- Carries a motor at the end of a drone's plug-in arm, with the leads inside. Datum: its inner end, against the flange of a coupling.
- Inner end: a 36 mm plug with a 55 mm lap for bonding, with rivet holes 49.5 mm from the datum.
- Outer end, 315 mm from the datum: a motor mount with a 36 mm plug and a 45 mm lap, with rivet holes 25 mm from that end. All rivets are 3.2 mm, at 35° to either side of the underside.
- A collar with a 38.7 mm bore slides on from the inner end. Its O-ring, 37.6 mm inside when seated, must grip the tube and not be cut. At rest the collar's lip covers the first 3.4 mm.
- Load: 44 N upward, 58 mm beyond the outer end.
- 1,200 a year, outdoors.

44 N at 373 mm makes 16.4 N m at the inner end. Drawn 6061-T6 tube of 38.1 x 0.9 mm has 956 mm³, so the stress is 17 MPa. Even three times that at a rivet hole is far below the 276 MPa yield. The motor rises only 0.6 mm.

The 36.3 mm bore leaves 0.15 mm round each plug for adhesive, and the outside squeezes the O-ring while passing the collar's bore with 0.3 mm to spare on each side.

The tube is sawn to 315 mm. A square end would cut the O-ring, so the inner end is turned to a 20° lead-in, 1.2 mm long, that starts at 37.2 mm, below the ring's 37.6 mm. Its outer edge is blended, and the collar's lip hides it.

Two 3.3 mm holes at each end take the rivets. They are drilled in one jig, so both plugs line up and the motor stands upright.

The model, in CadQuery:

```python
"""Arm tube, along z from its inner end, with its underside toward +x. The collar goes on greased over the lead-in at its inner end, so that the O-ring crosses no hole. Its four rivet holes are drilled in one jig."""

import math
import cadquery as cq

MOTOR_RADIUS = 750
ROOT_TIP = 364
TUBE_D, TUBE_WALL = 38.1, 0.9
TUBE_LEAD_L, TUBE_LEAD_ANGLE, TUBE_LEAD_BLEND = 1.2, 20, 1  # lead-in to ISO 3601-2 for the collar's O-ring, under the collar's lip
TUBE_LEAD_D = TUBE_D - 2 * TUBE_LEAD_L * math.tan(math.radians(TUBE_LEAD_ANGLE))
THREAD_L = 10
FLANGE_T = 3
FIXING_ANGLES = (35, -35)  # rivets set and secure each bonded lap
RIVET_HOLE = 3.3
SPIGOT_RIVET = 49.5
MOUNT_RIVET = 25
JOINT_R = ROOT_TIP + THREAD_L  # where socket and spigot meet
NECK_END = 58
TUBE_START = JOINT_R + FLANGE_T
TUBE_L = MOTOR_RADIUS - NECK_END - TUBE_START


r, bore = TUBE_D / 2, TUBE_D / 2 - TUBE_WALL
wall = (
    cq.Sketch()
    .polygon([(bore, 0), (TUBE_LEAD_D / 2, 0), (r, TUBE_LEAD_L), (r, TUBE_L), (bore, TUBE_L), (bore, 0)])
    .vertices(cq.selectors.NearestToPointSelector((r, TUBE_LEAD_L, 0)))
    .fillet(TUBE_LEAD_BLEND)
)
part = cq.Workplane("XZ").placeSketch(wall).revolve(360, (0, 0, 0), (0, 1, 0))

rivet_holes = (
    cq.Workplane("YZ", origin=(r, 0, 0))
    .pushPoints([(0, SPIGOT_RIVET), (0, TUBE_L - MOUNT_RIVET)])
    .circle(RIVET_HOLE / 2)
    .extrude(-3)
)
for a in FIXING_ANGLES:
    part = part.cut(rivet_holes.rotate((0, 0, 0), (0, 0, 1), a))

result = part
```
